Two joints of a robot, an elbow and an ankle, each turn on one of these pins, so two are needed a year.

Datum: the middle of the joint, along the pin. A tongue 32 mm wide with a 12 mm bore sits there and must turn with the pin. An M5 set screw comes in through the tongue, 10.7 mm from the middle. On either side the pin runs in a flanged composite bush: bore 12, 7 long, outer faces at ±23.5. The bushes sit in the two cheeks of a fork, whose outer faces are at ±24.5; each flange lies in a recess there, 24 mm across and 2 deep. On the screw's side a 0.5 mm shim and a DIN 471 circlip for 12 mm shafts follow. Beyond them an angle sensor reads the pin through a sprung blade, which needs a slot 9 × 3 mm and 3 deep in the pin's end. The end must not pass 27 mm.

A cylinder pushes across the joint with up to 1.4 kN while it swings through up to 120°.

The load is light for a 12 mm pin. Each bush takes 0.7 kN, which is 8 MPa on its 12 × 7 mm, and the pin sees 6 MPa of shear. Stainless 303 turns well and needs no plating, and the journal is ground to 11.98 mm to run in the bushes.

A head 18 mm across and 2 thick bears on one bush's flange. At the other end the circlip's groove, 11.5 mm across and 1.1 wide, starts at 24 mm, just past the shim. The pin ends at 26.5 mm.

A flat 9 mm long, 5.2 mm from the axis, gives the set screw its seat. The pin then turns with the tongue, and the slot in its end shows the sensor the true joint angle.

CAD program (CadQuery, mm):

```python
"""Small hinge pin."""

import cadquery as cq

LEAD_IN = 0.5
SIDE_PLAY = 0.5
RECESS = 2
BLADE_SLOT = (9, 3, 3)
PIN_D, JOURNAL, PIN_FLAT, PIN_HEAD, END_SHIM = 12, 11.98, 5.2, 18, 0.5
BUSH_LIP = 1
BUSH_FACE = BUSH_LIP - RECESS  # from the face that the recess is in
CLIP_FACE = BUSH_FACE + END_SHIM
CLIP_GROOVE = 11.5
CLIP_W = 1.1
PIN_END = 2.5

size = 32
CHEEK = 8
fork = size / 2 + SIDE_PLAY + CHEEK

face, head = fork + BUSH_FACE, PIN_HEAD / 2
r, z = JOURNAL / 2, fork + CLIP_FACE
end = z + PIN_END

pin = (
    cq.Workplane("XZ")
    .polyline([
        (0, -face - 2),
        (head - LEAD_IN, -face - 2),
        (head, -face - 1.5),
        (head, -face),
        (r, -face),
        # circlip groove and lead-in
        (r, z),
        (CLIP_GROOVE / 2, z),
        (CLIP_GROOVE / 2, z + CLIP_W),
        (r, z + CLIP_W),
        (r, end - LEAD_IN),
        (r - LEAD_IN, end),
        (0, end),
    ])
    .close()
    .revolve(360, (0, 0), (0, 1))
)

# flat for the set screw
flat = (
    cq.Workplane("XY", origin=(PIN_FLAT, 0, size / 3))
    .box(PIN_D - PIN_FLAT, 2 * PIN_D, 9, centered=(False, True, True))
)

# The slot in the journal's end that drives the potentiometer.
long, wide, deep = BLADE_SLOT
blade_slot = cq.Workplane("XY", origin=(0, 0, end - deep)).slot2D(long, wide).extrude(deep)

result = pin.cut(flat).cut(blade_slot)
```
